Inside each corner of a cabinet's plinth, something must hold two boards together at a right angle while the cabinet is carried or pushed.

- Both boards are 18 mm thick and 215 high, and their outer faces show.
- Cleats along the front and rear boards end 26 mm from the side boards.
- The boards have blind holes for 4 × 40 screws, 13 mm from the inside corner. Measured from mid-height, they are at ±45 mm in the front and rear boards and at ±65 mm in the side boards.
- The loaded cabinet puts about 640 N on each corner.
- It is never seen. Glue may be used as well.
- 1,200 a year for 300 cabinets.

The screws decide the section. A 40 mm screw through 26 mm of wood bites 14 mm into the 18 mm board and stops 4 mm short of its show face. So the block is 26 mm square, which also fills the space beside the cleats. The screws then run down its centre, 13 mm from each edge, more than three of their diameters.

It is 215 mm long, to glue over the boards' full height. The two pairs of holes cross at right angles but are 20 mm apart in height, so the screws pass each other. All four are countersunk.

Oak offcuts serve, sawn and drilled in a jig. Nobody sees the block, so it is left bare.

The part in CadQuery (millimetres):

```python
"""Corner block."""

import cadquery as cq

PLINTH_H = 215
CLEAT = 26
BLOCK_SCREW = (4, 40)
END_SCREWS, SIDE_SCREWS = (-45, 45), (-65, 65)  # from the middle of a corner block
CLEARANCE = 0.5


def countersink(body, face, heights, screw):
    return (
        body.faces(face)
        .workplane(centerOption="CenterOfBoundBox")
        .pushPoints([(0, z) for z in heights])
        .cskHole(screw[0] + CLEARANCE, 2 * screw[0], 90)
    )


block = cq.Workplane("XY").box(CLEAT, CLEAT, PLINTH_H)
for face, heights in ((">X", END_SCREWS), (">Y", SIDE_SCREWS)):
    block = countersink(block, face, heights, BLOCK_SCREW)

result = block
```
